Each of the gripper's two fingers swings on a shaft through the housing. We build 80 of these shafts a year.

Zero is the housing's front face. Ball bearings, 10 × 19 × 5 mm, sit flush in the front face and in the rear face, 115 mm behind. Ahead of the front one comes the finger, from 1 to 26 mm, with a 3 mm cross hole at 11.5 mm and, behind, a 1 mm collar that bears on that bearing's inner ring; a thin plate will cover its front. Inside the housing a gear sector, 8 mm thick, has its cross hole, also 3 mm, 14 mm behind zero. Both have 10 mm bores, and their cross holes run parallel.

The jaw pulls on the finger 59 mm behind zero and 59 mm below the shaft: 28 N down and 76 N sideways. The sector passes on up to 4.5 N·m. These loads hold while both jaws clamp. The shaft must not work forward out of its bearings, nor squeeze them together. Cleanroom.

One diameter serves both bearings, the finger and the sector, so the shaft is a plain 10 mm bar: stainless 303, which needs no coating over the wafers and drills easily, ground to size.

The weakest place is the cross hole in the finger. The pull is √(28² + 76²) = 81 N, 70.5 mm behind it, or 5.7 N·m. With the 3 mm hole taken off, the section modulus is 98 − 50 = 48 mm³, so the stress is 119 MPa, about half of the yield strength. The 4.5 N·m shear the pin with 450 N a side, or 64 MPa.

The cross holes are 2.98 mm, so 3 mm pins press in.

The front end stops 5 mm inside the finger and leaves the cover plate a flat seat. The tail stands 0.3 mm beyond the rear bearing, with an M5 thread: a washer there seats on the shaft, not on the bearing, and keeps the shaft from moving forward.

The part in FreeCAD (millimetres):

```python
"""Finger shaft."""

import math

import FreeCAD as App
import Part
from FreeCAD import Vector

PITCH = {2: 0.4, 3: 0.5, 4: 0.7, 5: 0.8, 6: 1, 8: 1.25, 10: 1.5, 12: 1.75}
DRILL_POINT, LEAD_IN = 140, 0.5
DOWEL_PRESS = 0.02
FLOAT = 0.3  # along an axis, where another face already locates the piece
B6800_BORE = 10
HAND_FRONT = -45
HAND_REAR = 70
FINGER_THICK = 25
FINGER_GAP = 1
SECTOR_Y = -35
SECTOR_THICK = 8
CROSS_PIN = 3


def tan(angle):
    return math.tan(math.radians(angle))


def turned(profile):
    """Revolves a closed (r, z) profile about the z axis."""
    points = [Vector(r, 0, z) for r, z in profile]
    face = Part.Face(Part.makePolygon(points + points[:1]))
    return face.revolve(Vector(0, 0, 0), Vector(0, 0, 1), 360)


def drill(z, d):
    """A cross hole right through the shaft."""
    length = B6800_BORE + 2
    return Part.makeCylinder(d / 2, length, Vector(0, -length / 2, z), Vector(0, 1, 0))


def tap(z, m, depth):
    """A blind thread, drilled three pitches deeper."""
    core, deep = round(m - PITCH[m], 1) / 2, depth + 3 * PITCH[m]
    return turned([
        (0, z),
        (m / 2, z),
        (m / 2, z + depth),
        (core, z + depth),
        (core, z + deep),
        (0, z + deep + core / tan(DRILL_POINT / 2)),
    ])


SHAFT_NOSE = FINGER_GAP + FINGER_THICK - 5  # ahead of the housing's face
REAR_BEARING = HAND_FRONT - HAND_REAR
SHAFT_TAIL = REAR_BEARING - FLOAT  # the washer seats on the shaft, and doesn't load the bearings
SHAFT_PINS = (FINGER_GAP + FINGER_THICK / 2 - 2, HAND_FRONT - SECTOR_Y - SECTOR_THICK / 2)


def finger_shaft_profile():
    r = B6800_BORE / 2
    return [
        (0, SHAFT_TAIL),
        (r - LEAD_IN, SHAFT_TAIL),
        (r, SHAFT_TAIL + LEAD_IN),
        (r, SHAFT_NOSE - LEAD_IN),
        (r - LEAD_IN, SHAFT_NOSE),
        (0, SHAFT_NOSE),
    ]


shaft = turned(finger_shaft_profile())
shaft = shaft.cut(tap(SHAFT_TAIL, 5, 10))
for z in SHAFT_PINS:
    shaft = shaft.cut(drill(z, CROSS_PIN - DOWEL_PRESS))

result = shaft.removeSplitter()
Part.show(result)
```
